A toy car's suspension strut ends at the axle in a foot. Its eye hangs on the 3 mm shoulder of a screw, between two cheeks 5.3 mm apart, and must rock up to 13° sideways. Measured up the strut from the eye's centre, a coil spring of 11.2 mm outside diameter and 0.9 mm wire stands at 7.5 mm and pushes down with 7 to 14 N. Inside it a 3 mm steel rod with a knurled end also starts at 7.5 mm. With the strut extended, the rod alone holds the foot against the spring's 7 N. An 8 mm tube round the rod ends at 28.5 mm and comes 11.7 mm closer at full travel. The foot works in dust and is needed 400,000 times a year.

Rocking shapes the eye. Its hole is 3.2 mm at the middle and flares to 4.2 at both ends, and its faces are 4.3 mm apart, which leaves 0.5 mm to each cheek.

A 12.4 mm disc carries the spring. Above it a spigot 8 mm across centres the coils with 0.7 mm a side. The spigot ends at 16.5 mm, just short of the tube at full travel.

The rod is pressed 9 mm deep into a 2.96 mm hole, so the knurl has length to hold the spring's pull without a screw or glue. Most of the spigot is cut back to a thin sleeve with four ribs, which avoids a thick lump round the hole.

Moulded ABS suits these loads. The mould parts across the eye, and one slide forms the rod's hole.

The part in FreeCAD (millimetres):

```python
"""Strut foot."""

import math

import FreeCAD as App
import Part
from FreeCAD import Vector

STRUT_TRAVEL = 12
EYE_R = 4.2
EYE_W = 3.6
CLEVIS_GAP = 5.3
SHOULDER_D = 3
SPRING_SEATS = (7.5, 49)
TUBE_ENDS = (28.5, 53.5)
TUBE_D = 8
ROD_D = 3


def turned(points):
    """A half section of (radius, z), revolved about z."""
    outline = [Vector(x, 0, z) for x, z in points]
    face = Part.Face(Part.makePolygon(outline + outline[:1]))
    return face.revolve(Vector(0, 0, 0), Vector(0, 0, 1), 360)


def strut_eye(stem):
    """An eye about x on a stem along z. Its hole flares both ways, so that the strut can rock on its screw."""
    r, w = SHOULDER_D / 2 + 0.1, CLEVIS_GAP / 2 - 0.5
    x, y = -EYE_W / 2, 6 / 2
    z = math.sqrt(EYE_R**2 - y**2)  # where the stem meets the round
    arc = Part.Arc(Vector(x, -y, z), Vector(x, 0, -EYE_R), Vector(x, y, z)).toShape()
    sides = Part.makePolygon([Vector(x, y, z), Vector(x, y, stem), Vector(x, -y, stem), Vector(x, -y, z)])
    eye = Part.Face(Part.Wire([arc] + sides.Edges)).extrude(Vector(EYE_W, 0, 0))
    edges = [e for e in eye.Edges if abs(e.CenterOfMass.x) > 1 and abs(e.CenterOfMass.z - stem) > 0.1]
    eye = eye.makeFillet(0.7, edges)

    boss = turned([(0, -w), (2.5, -w), (3.2, 0.1 - EYE_W / 2), (3.2, EYE_W / 2 - 0.1), (2.5, w), (0, w)])
    hole = turned([(0, -w), (r + 0.5, -w), (r, -0.3), (r, 0.3), (r + 0.5, w), (0, w)])
    boss.rotate(Vector(0, 0, 0), Vector(0, 1, 0), 90)
    hole.rotate(Vector(0, 0, 0), Vector(0, 1, 0), 90)
    return eye.fuse(boss).cut(hole).removeSplitter()


seat, top, r = SPRING_SEATS[0], TUBE_ENDS[0] - STRUT_TRAVEL, ROD_D / 2 - 0.02  # pressed on the rod's knurl
foot = strut_eye(seat - 1)
foot = foot.fuse(turned([(0, seat - 1.9), (6.2, seat - 1.6), (6.2, seat - 0.05), (TUBE_D / 2, seat + 0.03), (TUBE_D / 2, top - 0.6), (TUBE_D / 2 - 0.5, top - 0.08), (0, top + 0.06)]))
foot = foot.removeSplitter()

# leaves four ribs on the spigot
core = Part.makeCylinder(ROD_D / 2 + 1.4, top - seat, Vector(0, 0, seat + 2))
pitch = TUBE_D + 1.6
for x in (-pitch / 2, pitch / 2):
    for y in (-pitch / 2, pitch / 2):
        corner = Vector(x - TUBE_D / 2, y - TUBE_D / 2, seat + 2)
        foot = foot.cut(Part.makeBox(TUBE_D, TUBE_D, top - seat, corner).cut(core))

foot = foot.cut(turned([(0, seat), (r, seat), (r, top - 0.4), (r + 0.5, top + 0.1), (0, top + 0.1)]))

result = foot.removeSplitter()
Part.show(result)
```
